On a back-worn exoskeleton, this part carries the left shoulder drive and sets the shoulder width. It slides sideways in a channel 21.2 mm high and 10.2 mm deep, between 28 and 141 mm from the frame's middle, and holds an 8 mm hinge pin that stands at 169 to 229 mm in 10 mm steps. The pin leans 15°, top inward, and crosses 3 mm above the channel's centreline. The link on it has a fork gap of 24.2 mm, less two 1 mm bush flanges, a web that begins 8.5 mm from the pin's axis, and flat sides 7.5 mm off that axis, which run out to 16 mm from it; it must stop at 30° forward and 60° rearward of straight out. A 4 mm lock pin, 107.5 mm from the middle and 8.5 mm above the centreline, lifts 4.5 mm to release. An M3 screw for a cable clamp goes in 101 mm inboard of the hinge, 4 mm below the centreline. The wearer reads the setting through a window in the rear, 91 to 102.5 mm from the middle and 1 to 9 mm above the centreline. Loads are 37 Nm of twist, and 50 N sideways 340 mm ahead of the hinge. 100 a year.

Twist decides the section. A 21 × 10 mm bar fills the channel with 0.1 mm of play a side. The seven lock notches, 4.2 mm wide, are open at the top and leave 16.7 mm of height, where 37 Nm give about 95 MPa of shear. The clamp's 3 mm hole lies under the fifth notch from the hinge and parts what is left there into 8.7 and 5 mm. Even if all the twist came that far into the channel, it would give about 180 MPa. 7075 yields at about 290 MPa in shear, and bears that.

The bar reaches 139 mm inboard of the hinge: at the narrowest setting it just clears the channel's end, and at the widest 51 mm still lie inside.

At the outer end a round nose, 22 mm high, fits between the bush flanges. Two horns beside it reach 16 mm from the pin, and the link's flat sides come to lie on them at the ends of the swing. A side push of 50 N makes 17 Nm, or about 1400 N on some 165 mm²: 8 MPa.

Shallow ticks in the rear face can't show the setting alone: all seven are alike, and the window shows only one at a time. So the figures 1 to 7 stand beside them, from the narrowest setting to the widest, 3 mm high and engraved 0.3 mm deep, each level with its tick and centred 3 mm outboard of it. They are 1.6 mm wide, which keeps the next figure 0.45 mm behind the window's edge. The model is mirrored before they are cut, or they would read backwards. The bar is milled in two set-ups, with a third on an angle plate for the leaning hinge, then hard anodised for sliding.

The model, in FreeCAD:

```python
"""Left slider, drawn as the right one and then mirrored.

The origin lies on the channel's centreline, in the middle of the bar's thickness and 3 mm below the hinge's middle.
At the third setting that is 189 mm from the frame's middle. In the finished part x points inboard, y forward and z up.
"""

import math
import FreeCAD as App
import Part
from FreeCAD import Vector

LOCK_PITCH = 10
LOCK_SLOT = 4.2
WINDOW = (91, 102.5, 1, 9)
WIDTH_CATCH_X = 107.5
WIDTH_PIN_Y = 8.5
CLAMP_X = 88
CLAMP_Y = -4
SLIDER_H, SLIDER_T, SLIDER_END, TICK_DEPTH = 21, 10, 50, 0.3
SLIDER_TRAVEL = (-20, 40)
FIGURE_PLACE = (3, 3.25)  # a figure's middle: outboard of its tick, and above the channel's centreline
# Middle, width and height of each stroke, for a 0.4 mm cutter, which rounds the corners; then the strokes of the figures 1 to 7
STROKES = {"a": (0, 1.3, 1.6, 0.4), "b": (0.6, 0.65, 0.4, 1.7), "c": (0.6, -0.65, 0.4, 1.7), "d": (0, -1.3, 1.6, 0.4), "e": (-0.6, -0.65, 0.4, 1.7),
           "f": (-0.6, 0.65, 0.4, 1.7), "g": (0, 0, 1.6, 0.4), "h": (-0.3, 1.3, 0.6, 0.4), "i": (0, 0, 0.4, 3)}
FIGURES = ("hid", "abged", "abgcd", "fgbc", "afgcd", "afgedc", "abc")
HINGE_X, HINGE_RISE, HINGE_TILT = 189, 3, 15
KNUCKLE_H = 22
KNUCKLE_R = 7
HORN_REACH, HORN_T, HORN_RELIEF = 16, 5, 2.6  # the horns' stop faces end HORN_REACH from the hinge pin, measured along the link
LINK_EAR = 7.5
INNER_RANGE = (-60, 30)
PIN_D = 8


def polar(r, angle, centre=(0, 0)):
    return centre[0] + r * math.cos(math.radians(angle)), centre[1] + r * math.sin(math.radians(angle))


def fillet_at(solid, points, radius):
    """Rounds the edges whose middles lie at the points."""
    edges = [e for e in solid.Edges if any(e.CenterOfMass.distanceToPoint(p) < 0.01 for p in points)]
    return solid.makeFillet(radius, edges)


def slot(x, z0, z1, width, y0, y1):
    """An upright slot between two end centres, cut from y0 to y1."""
    r = width / 2
    a, b, c, d = Vector(x - r, y0, z0), Vector(x + r, y0, z0), Vector(x + r, y0, z1), Vector(x - r, y0, z1)
    wire = Part.Wire([
        Part.Arc(a, Vector(x, y0, z0 - r), b).toShape(),
        Part.LineSegment(b, c).toShape(),
        Part.Arc(c, Vector(x, y0, z1 + r), d).toShape(),
        Part.LineSegment(d, a).toShape(),
    ])
    return Part.Face(wire).extrude(Vector(0, y1 - y0, 0))


def swung(corner, angle):
    return polar(corner[1], angle + 90, polar(corner[0], angle))


def slider_plan():
    """The bar, its round nose, and two horns on whose flat faces the link's sides come to lie: 50 N sideways, 340 mm ahead of the hinge, put 8 MPa on them."""
    reach, t = KNUCKLE_R + HORN_RELIEF, SLIDER_T / 2
    lead = math.degrees(math.asin((LINK_EAR - HORN_RELIEF) / reach))

    def point(p):
        return Vector(p[0], p[1], -HINGE_X)

    sides, tips, necks = [], [], []
    for s, end in zip((-1, 1), INNER_RANGE):
        root = swung((polar(reach, lead)[0], s * LINK_EAR), end)
        middle = polar(HORN_RELIEF, end + s * (135 + lead / 2), polar(reach, end + s * lead))
        relief = Part.Arc(point(polar(KNUCKLE_R, end + s * lead)), point(middle), point(root)).toShape()
        tip, neck = swung((HORN_REACH, s * (LINK_EAR + HORN_T)), end), (-HORN_REACH, s * t)
        corners = [root, swung((HORN_REACH, s * LINK_EAR), end), tip, neck, (-HINGE_X, s * t), (-HINGE_X, 0)]
        sides.append([relief] + [Part.LineSegment(point(p), point(q)).toShape() for p, q in zip(corners, corners[1:])])
        tips.append(Vector(tip[0], tip[1], 0))
        necks.append(Vector(neck[0], neck[1], 0))
    nose = [polar(KNUCKLE_R, a) for a in (INNER_RANGE[0] - lead, sum(INNER_RANGE) / 2, INNER_RANGE[1] + lead)]
    # out along one side, back along the other and round the nose
    wire = Part.Wire(sides[0] + sides[1][::-1] + [Part.Arc(*[point(p) for p in nose]).toShape()])
    plan = Part.Face(wire).extrude(Vector(0, 0, 2 * HINGE_X))
    return fillet_at(fillet_at(plan, tips, 3), necks, 10)


KNUCKLE_PLANE = App.Placement(Vector(0, 0, HINGE_RISE), App.Rotation(Vector(0, 1, 0), -HINGE_TILT))
SLIDER_SETTINGS = range(SLIDER_TRAVEL[0], SLIDER_TRAVEL[1] + 1, LOCK_PITCH)


def make_right_slider():
    h, t, slope = SLIDER_H / 2, SLIDER_T / 2, math.tan(math.radians(HINGE_TILT))
    top, foot = (polar(KNUCKLE_H / 2, HINGE_TILT + a, polar(HORN_REACH, HINGE_TILT, (0, HINGE_RISE))) for a in (90, -90))
    end = SLIDER_END - HINGE_X
    corners = [(end, -h), (foot[0] - (foot[1] + h) / slope, -h), foot, top, (top[0] - (top[1] - h) / slope, h), (end, h)]
    side = Part.makePolygon([Vector(x, -2 * HORN_REACH, z) for x, z in corners + corners[:1]])
    slider = Part.Face(side).extrude(Vector(0, 4 * HORN_REACH, 0))
    slider = fillet_at(slider, [Vector(end, 0, -h), Vector(end, 0, h)], 3)
    slider = slider.common(slider_plan().transformed(KNUCKLE_PLANE.toMatrix()))

    pin = Part.makeCylinder(PIN_D / 2, 2 * KNUCKLE_H, Vector(0, 0, -KNUCKLE_H))
    cuts = [pin.transformed(KNUCKLE_PLANE.toMatrix())]
    for step in SLIDER_SETTINGS:
        x, tick = WIDTH_CATCH_X - HINGE_X - step, (WINDOW[0] + WINDOW[1]) / 2 - HINGE_X - step
        cuts.append(slot(x, WIDTH_PIN_Y - 0.2, h + 1, LOCK_SLOT, -t, t))
        cuts.append(slot(tick, 2, 4.5, 1.2, -t, -t + TICK_DEPTH))
    cuts.append(Part.makeCylinder(1.5, SLIDER_T, Vector(CLAMP_X - HINGE_X, -t, CLAMP_Y), Vector(0, 1, 0)))
    return slider.cut(cuts).removeSplitter()


def figure(strokes, x0, z0):
    boxes = []
    for x, z, width, height in (STROKES[k] for k in strokes):
        corner = Vector(x0 + x - width / 2, -SLIDER_T / 2, z0 + z - height / 2)
        boxes.append(Part.makeBox(width, TICK_DEPTH, height, corner))
    return boxes[0].multiFuse(boxes[1:]).removeSplitter()


slider = make_right_slider().mirror(Vector(0, 0, 0), Vector(1, 0, 0))
for strokes, step in zip(FIGURES, SLIDER_SETTINGS):  # cut after the mirroring, so that they read the right way round
    tick = HINGE_X + step - (WINDOW[0] + WINDOW[1]) / 2
    slider = slider.cut(figure(strokes, tick - FIGURE_PLACE[0], FIGURE_PLACE[1]))

result = slider.removeSplitter()
Part.show(result)
```
